A pair of kitchen shears needs a thumb handle that also limits the blades' travel both ways. All positions are in mm from the pivot axis, shut, with x to the tips and y up; the blades meet at z = 0.

- Permanently fixed to a steel tang, z = 0 to 2.8, with a waist at x = -55 and a hooked end at (-77, -5.5). The tang's nut jaw, below y = 0 from x = -25 to -40 and below y = -2.5 on to x = -48, stays bare. So does its wire-notch tab, below y = -7 from x = -48 to -60.
- Thumb opening 35 x 18 or more, with a soft lining at least 1 thick where the thumb presses down with 150 N, near x = -90.
- Shut: stops on the finger handle at (-110, -13.4).
- Open 75 degrees: stops on the other blade's spine, then at x = -14.4 from y = 8 to 12, z = -2.8 to 0. Normal spread 50 N at x = -90; 150 N wanted.
- Crushes garlic against teeth with tips from (-99.5, -10.6) to (-73.3, -11.3).
- Dishwasher; 200,000 yearly; straight-opening moulds.

PP-GF30 moulded round the tang gives a stiff loop with no joint to open, since the waist and hook lock it. At 11 mm thick and centred on z = 0, it has 2.7 mm of plastic in front of the tang and 5.5 mm behind.

The opening is 40 x 22 mm. Under the soft lining the hard loop runs on as a narrowed bridge, and slots from behind core the thick places.

A post on the lower bar ends the closing stroke. It keeps the eleven garlic teeth, 0.9 mm deep after rounding, about 0.9 mm or more from the opposite row.

A pad on the nose, cut to the spine's curve, makes the open stop. A small one, from y = 8 to 11.6, would have 3.6 x 2.8 mm of contact about 10 mm from the pivot, so 50 N would give 50 x 90 / 10 = 450 N, or 45 MPa. It would dent from about 100 N, or 89 MPa, and miss the wanted 150 N. So the pad runs on up to y = 16, where the spine still stands at x = -14.4, with the nose raised to match and at least 6 mm deep behind it. That gives 8 x 2.8 mm of contact about 12 mm from the pivot, so 150 N gives 150 x 90 / 12 = 1125 N, or 50 MPa. The same 1125 N pulls the handle off the tang, and the hook's step, 3 x 2.8 mm, would alone press into the plastic with 134 MPa and dent it. So the blade's designer is asked for a 4 mm hole through the tang at (-65, -0.8), and the handle is drawn with the plastic that fills it. That adds 4 x 2.8 mm, and brings the pull down to 57 MPa. With that hole, the stop takes the wanted 150 N.

The model, in CadQuery:

```python
"""Thumb handle.

The numbers below are from the pivot; the finished solid is then moved, so that its origin is the point (-65, 0, 0) in the tang's hole.
"""

import math
import cadquery as cq

BLADE_T = 2.8  # ground from 3 mm strip
CORNER_R = 0.5
EDGE_STOCK = 0.3  # the blank stands this far beyond the ground edge
JAW_TEETH, JAW_DEPTH = 7, 0.7
FRONT_EDGE = [(79, 55.7), (70, 48.5), (55, 37.2), (40, 27.6), (31, 21.2), (25, 14.6), (21, 11.6), (15, 11), (10.5, 11.7), (7, 13.8)]
FRONT_THROAT = [(8, 11.8), (0, 12.1), (-14, 11)]
FRONT_TANG = [(-22, 9.2), (-32, 6.8), (-44, 3.7), (-55, 0.9), (-61, 1.5), (-64.7, 3.8), (-69, -0.2), (-74, -2.6),
              (-77, -5.5)]  # a waist and a hooked end lock it in the handle
FRONT_TAB = [[(-60, -4.8)], [(-59.2, -6.9), (-58.5, -9.8), (-58.3, -13.9)], [(-56.7, -13.9)],
             [(-55.2, -12.1), (-53.5, -11.2), (-51.5, -12.1), (-49.5, -13.9)], [(-48.3, -13.7)], [(-48.3, -6.8)]]
UPPER_JAW = [(-47.6, -6.4), (-36, -2.1), (-25.3, -1.5)]
FRONT_COLLAR = [(-21, -0.9), (-16.3, 0.8)]
HEEL = [[(-12.7, -7), (-6, -14.3), (2, -16.8), (9, -15.6), (14.6, -13.8)], [(14, -12.3)]]
OPENER = [(11.5, -12.7), (9.6, -11.4), (9, -9.3), (10, -7.2), (13, -5.8), (20, -5.9), (25, -4.7), (28, -2), (29.6, 1.6), (31.3, 6.1),
          (34.5, 8.3), (37.3, 6.9), (38.1, 4), (37, 0.4)]  # the first hook and the hump take a 26 mm crown cap, 6 high
FRONT_SPINE = [(47, 9.9), (60.6, 24.3), (70.4, 37.5), (74.3, 45.5), (76.9, 53.6)]
REAR_EDGE = [(14, -1.8), (20, 0), (25.8, 3.2), (31, 7.7), (36, 12.5), (54, 27), (70, 44),
             (79, 55.3)]  # hollow opposite the bone notch
REAR_TIP = (77.5, 53.3)
REAR_SPINE = [(70, 51.2), (63, 49.2), (59.3, 47.7), (56, 45), (49.7, 38.8), (36.3, 28.8), (20, 20.9), (6, 16.5), (-3, 14.6), (-9, 11.5),
              (-13.5, 4), (-14.7, -3), (-14.5, -6.8)]
REAR_COLLAR = (-20, -7.8)
LOWER_JAW = [(-24.4, -9.5), (-35.5, -12.6), (-47.3, -12.6)]
REAR_TAB_FOOT = (-48, -12.1)
REAR_TAB = [[(-48, -8.3)], [(-50.7, -8.3)], [(-53.3, -10.1), (-55.9, -8.3)], [(-58.4, -8.3)],
            [(-58.5, -12.5), (-59, -14.5), (-59.8, -16.2)]]  # with a notch
REAR_TAIL = [[(-88, -15.6)], [(-88, -20.5)]]  # runs on under the fingers
REAR_TANG = [(-72, -20.7), (-58, -20.4), (-48, -20.5), (-42.5, -23), (-39.5, -25), (-36.5, -23), (-33, -20.6), (-27, -19.6), (-20, -18.9),
             (-12, -16.9), (-6, -14.4), (2, -11), (8, -6)]  # a lobe locks it in the handle
BORE = 8
TANG_HOLE = (-65, -0.8), 4  # centre and bore; the handle's plastic fills it, and helps the hook to hold
OPENING = 75  # a pad on the thumb handle's nose lands on the rear blade's spine
HANDLE_T, DRAFT = 11, 1
THUMB_LOCK = (-65, 0, 0)
SKIN = 1  # the grip's least thickness
NOSE_R = 0.9
THUMB_FACET = (-1, 4.5), 15, 2.5, 2.8
STOP_PAD = (-15.4, 12), (3, 8)  # centre and size, behind the front tang and on above it
THUMB_RIM = [
    [(-20.8, 16.6, 2.4), (-26.5, 11.4, 2.6), (-32, 9.5, 3),  # the nose stands high, to back the stop pad
     (-42, 7.2, 2.8), (-50, 5.3, 2.2), (-55, 4.8, 2), (-58.3, 6, 2.4), (-59.8, 9.7, 3.4),
     (-61.3, 15.3, 3.2), (-64.9, 20.6, 2.9), (-72.7, 25.1, 2.8), (-85.5, 26.6, 2.7), (-97, 25.6, 2.7), (-108, 23.8, 3),
     (-114.5, 20.8, 3.7), (-118.6, 15.5, 4), (-120.3, 8, 4.1), (-118.8, 0.6, 3.6), (-114, -4.7, 3), (-105, -7, 2.2),
     (-90, -7.3, 1.9), (-75, -7.3, 1.8), (-63, -6.8, 1.7), (-55, -5.2, 1.6), (-47, -2, 1.5), (-40, 0, 1.4), (-33, 0.7, 1.4), (-26, 0.5, 1.3)],
    [(-25, -3, 1.3)],
    [(-20.8, -3.1, 1.3), (-16, -1.4, 1.3)],
    [(-16.2, 2, 1.3), (-16.4, 7.5, 1.4), (-15, 12.3, 1.6), (-14.8, 16.6, 1.6)]]
THUMB_LOOP = [[(-69.9, 10, 3.7), (-72.6, 2.5, 2.7), (-79, -0.8, 2.6), (-90, -1.3, 2.7), (-102, -1, 2.6), (-108.4, 2.5, 3.5),
               (-110.4, 9.3, 4.5), (-107.5, 15.8, 3.6), (-100, 19.1, 2.8), (-87, 20.6, 2.7), (-77.7, 19.9, 2.7), (-72, 16.1, 3)]]
THUMB_SOFT = [
    [(-119.5, -3.2)], [(-113.7, -0.7)],
    [(-110.5, -2.8), (-103.7, -4.2), (-90, -4.7), (-78.5, -3.7), (-71, -0.2), (-67, 5.3), (-64.3, 7.3), (-61.8, 5.2), (-58.5, 3.2),
     (-54, 2.4), (-48, 3), (-40.8, 4.7)],
    [(-37.3, 10.3)], [(-61, 20.1)], [(-73, 14.2)], [(-107.5, 11.8)], [(-124, 17)]]
THUMB_SLOTS = [(1.6, (-113, 0.3), (-115.2, 11), (-104, 21.3)), (1.6, (-64.9, 7), (-67.7, 17.5), (-75, 22.3)),
               (1.6, (-111.2, -1.2), (-107, -2.5), (-102.5, -2.6)), (3.2, (-101.5, -1.9), (-92, -2.1), (-79, -1.7))]
SLOT_FLOOR = -0.2
HORN_TIP = [(0, 0.3, 0.3), (0.4, 0.8, 0.8)]
THUMB_HORN = (-114.9, 24.9), -58, [*HORN_TIP, (1.4, 1.5, 1.4), (2.7, 2.8, 2.2), (4, 4.8, 3), (5.2, 6, 3.5), (6.5, 6.4, 3.6)]
POST = (-110, -13.35), 90, [(0, 2.2, 2.2), (3, 2.5, 2.5), (5.5, 3, 2.7), (7.5, 3.8, 2.8), (9.5, 4.2, 2.8)]
UPPER_ROW = ((-99.4, -10), 0)
CRUSH_TEETH, CRUSH_PITCH, CRUSH_DEPTH, CRUSH_ROOT = 11, 2.62, 1.2, 4.5
CRUSH_W, PAD_W = 6, 4
REAR_RAMP = [(-7, CRUSH_ROOT), (-4, 2.5), (-2.1, 0.5), (-1.1, 1)]  # before the first tooth
FRONT_RAMP = [(1.2, 0.7), (2.6, 0.4), (7, CRUSH_ROOT)]  # past the last one
PAD_FROM, PAD_TO, PAD_DROP = 29, 36.3, 1.3


def left(v):
    """A vector in the plane, turned a quarter to the left."""
    return cq.Vector(-v.y, v.x, 0)


def running(lengths):
    """The running totals of some lengths."""
    return [sum(lengths[:k + 1]) for k in range(len(lengths))]


def arc_through(arc):
    return cq.Edge.makeThreePointArc(*[cq.Vector(p) for p in arc])


def face_of(runs):
    """A blank's outline, with sharp corners."""
    edges = []
    for before, run in zip([runs[-1], *runs], runs):
        points = [cq.Vector(p) for p in (before[-1], *run)]
        edges.append(cq.Edge.makeSpline(points) if len(run) > 1 else cq.Edge.makeLine(*points))
    return cq.Face.makeFromWires(cq.Wire.assembleEdges(edges))


def jaw(arc):
    """Wavy nutcracker teeth along an arc."""
    line, steps = arc_through(arc), 2 * JAW_TEETH
    return [line.positionAt(k / steps) + left(line.tangentAt(k / steps)) * (JAW_DEPTH / 2 * (-1) ** k) for k in range(steps + 1)]


def front_outline():
    edge = [(x - EDGE_STOCK / 2, y + EDGE_STOCK) for x, y in FRONT_EDGE[1:-2]]
    return face_of([[*edge, *FRONT_THROAT, *FRONT_TANG], *FRONT_TAB, [*jaw(UPPER_JAW)[1:], *FRONT_COLLAR], *HEEL, OPENER, FRONT_SPINE])


def rear_outline():
    edge = [(x + EDGE_STOCK / 2, y - EDGE_STOCK) for x, y in REAR_EDGE[:-1]]
    return face_of([REAR_SPINE, [REAR_COLLAR, *jaw(LOWER_JAW)[:-1], REAR_TAB_FOOT], *REAR_TAB, *REAR_TAIL, [*REAR_TANG, *edge, REAR_TIP]])


def front_plate():
    """The front blank, with the corners that lie in the handle rounded."""
    corners = [cq.Vector(*p, BLADE_T / 2) for p in (FRONT_TANG[-1], FRONT_TAB[0][0], FRONT_COLLAR[-1])]
    return (
        cq.Workplane(obj=cq.Solid.extrudeLinear(front_outline(), cq.Vector(0, 0, BLADE_T)))
        .edges("|Z")
        .filter(lambda e: any((e.Center() - corner).Length < 0.1 for corner in corners))
        .fillet(CORNER_R)
        .cut(cq.Workplane("XY").circle(BORE / 2).extrude(BLADE_T))
        .cut(cq.Workplane("XY").center(*TANG_HOLE[0]).circle(TANG_HOLE[1] / 2).extrude(BLADE_T))
    )


def section(runs, z, inset):
    """An outline at height z, each point drawn in by inset(its rounding)."""
    rows = sum(runs, [])
    rim, points = [cq.Vector(*row[:2], z) for row in rows], []
    for before, p, after, row in zip([rim[-1], *rim], rim, [*rim[1:], rim[0]], rows):
        a, b = (p - before).normalized(), (after - p).normalized()
        points.append(p + left(a + b) * (inset(row[-1]) / (1 + a.dot(b))))
    chords = [(b - a).Length for a, b in zip([rim[-1], *rim], rim)]
    if len(runs) == 1:
        along = [0, *running([*chords[1:], chords[0]])]
        return cq.Wire.assembleEdges([cq.Edge.makeSpline(points, periodic=True, parameters=along)])
    edges, ends = [], running([len(run) for run in runs])
    near = lambda corner, other: corner + (other - corner).normalized() * NOSE_R
    for i, j in zip([0, *ends], ends):
        run = [points[i - 1], *points[i:j]]
        corner, start, end = run[-1], near(run[0], run[1]), near(run[-1], run[-2])
        along = [NOSE_R, *running([*chords[i:j - 1], chords[j - 1] - NOSE_R])]
        edges.append(cq.Edge.makeSpline([start, *run[1:-1], end], parameters=along))
        edges.append(cq.Edge.makeBezier([end, corner, near(corner, points[j % len(points)])]))
    return cq.Wire.assembleEdges(edges)


def ring(rim, loop, skin=0):
    """A handle's loop and neck, with quarter-ellipse flanks and flat crowns; with skin, the bridge under the grip."""
    last = math.radians(88)

    def lofted(runs):
        levels = []
        for t in (last * k / 6 for k in range(-6, 7)):
            share = (1 - math.cos(t)) / (1 - math.cos(last))
            z = (HANDLE_T / 2 - skin) * math.sin(t) / math.sin(last)
            levels.append(section(runs, z, lambda r: share * r + (1 - share) * min(0.7 * r, skin)))
        return cq.Solid.makeLoft(levels)

    return cq.Workplane(obj=lofted(rim)).cut(lofted(loop))


def slot(width, arc):
    """A round-ended slot along an arc, from the slot floor down, with drafted walls."""
    line, depth = arc_through(arc), HANDLE_T / 2

    def outline(half, z):
        p, q, r = [line.positionAt(t) + cq.Vector(0, 0, z) for t in (0, 0.5, 1)]
        a, b, c = [line.tangentAt(t) * half for t in (0, 0.5, 1)]
        points = [p + left(a), q + left(b), r + left(c), r + c, r - left(c), q - left(b), p - left(a), p - a, p + left(a)]
        return cq.Wire.assembleEdges([cq.Edge.makeThreePointArc(*points[k:k + 3]) for k in (0, 2, 4, 6)])

    foot = outline(width / 2 + depth * math.tan(math.radians(DRAFT)), SLOT_FLOOR - depth)
    return cq.Solid.makeLoft([outline(width / 2, SLOT_FLOOR), foot], True)


def soft_room(rim, loop, area, slots):
    """The room that a grip may take: its area, with drafted steps, and the slots, less the bridge."""
    lean = HANDLE_T * math.tan(math.radians(DRAFT))
    coring = cq.Workplane("XY")
    for width, *arc in slots:
        coring = coring.union(slot(width, arc))
    room = cq.Solid.makeLoft([section(area, k * HANDLE_T, lambda _: lean * (0.5 - abs(k))) for k in (-1, 0, 1)], True)
    return cq.Workplane(obj=room).union(coring).cut(ring(rim, loop, SKIN).cut(coring))


def facet(centre, radius, foot, width):
    return cq.Solid.makeCone(radius, radius + width, HANDLE_T / 2 + 0.2 - foot, cq.Vector(*centre, foot), cq.Vector(0, 0, 1))


def horn(tip, angle, rows):
    way = cq.Vector(math.cos(math.radians(angle)), math.sin(math.radians(angle)), 0)
    return cq.Solid.makeLoft([
        cq.Wire.makeEllipse(half_t, half_w, cq.Vector(*tip, 0) + way * distance, way, cq.Vector(0, 0, 1))
        for distance, half_w, half_t in rows])


def crusher(row):
    """A row of teeth with ramped ends, and the plain pad ahead of it."""
    (at, slope), length = row, (CRUSH_TEETH - 1) * CRUSH_PITCH
    teeth = [(k * CRUSH_PITCH / 2, CRUSH_DEPTH * (k % 2)) for k in range(2 * CRUSH_TEETH - 1)]
    points = [*REAR_RAMP, *teeth, *((length + x, y) for x, y in FRONT_RAMP)]
    profile = cq.Face.makeFromWires(cq.Wire.makePolygon([cq.Vector(p) for p in points], close=True))
    profile = profile.fillet2D(0.4, [v for v in profile.Vertices() if abs(v.Y) < 2])
    strip = cq.Workplane("XY")
    for way in (1, -1):
        lean = cq.Vector(0, math.tan(math.radians(2 * DRAFT)), way).normalized()
        strip = strip.union(cq.Solid.extrudeLinear(profile, lean * (CRUSH_W / 2)))
    pad = (
        cq.Workplane("XY", origin=((PAD_FROM + PAD_TO) / 2, (PAD_DROP + CRUSH_ROOT) / 2, 0))
        .box(PAD_TO - PAD_FROM, CRUSH_ROOT - PAD_DROP, PAD_W)
    )
    return strip.union(pad).rotate((0, 0, 0), (0, 0, 1), slope).translate((*at, 0))


def thumb_form():
    """The thumb handle's outer form, hard and soft together, and the room for the soft part."""
    pad = cq.Workplane("XY").center(*STOP_PAD[0]).rect(*STOP_PAD[1]).extrude(-BLADE_T)
    rear = (
        cq.Workplane(obj=cq.Solid.extrudeLinear(rear_outline(), cq.Vector(0, 0, 2 * HANDLE_T)))
        .translate((0, 0, -HANDLE_T))
        .rotate((0, 0, 0), (0, 0, 1), OPENING)
    )
    form = (
        ring(THUMB_RIM, THUMB_LOOP)
        .union(horn(*THUMB_HORN))
        .union(horn(*POST))
        .union(crusher(UPPER_ROW))
        .cut(facet(*THUMB_FACET))
        .union(pad)
        .cut(rear)  # the pad takes the spine's curve, so that the stop bears on a face
    )
    return form, soft_room(THUMB_RIM, THUMB_LOOP, THUMB_SOFT, THUMB_SLOTS)


def hard_part(form, room, tang, origin):
    return form.cut(room).cut(tang).translate(cq.Vector(*origin) * -1)


result = hard_part(*thumb_form(), front_plate(), THUMB_LOCK)
```
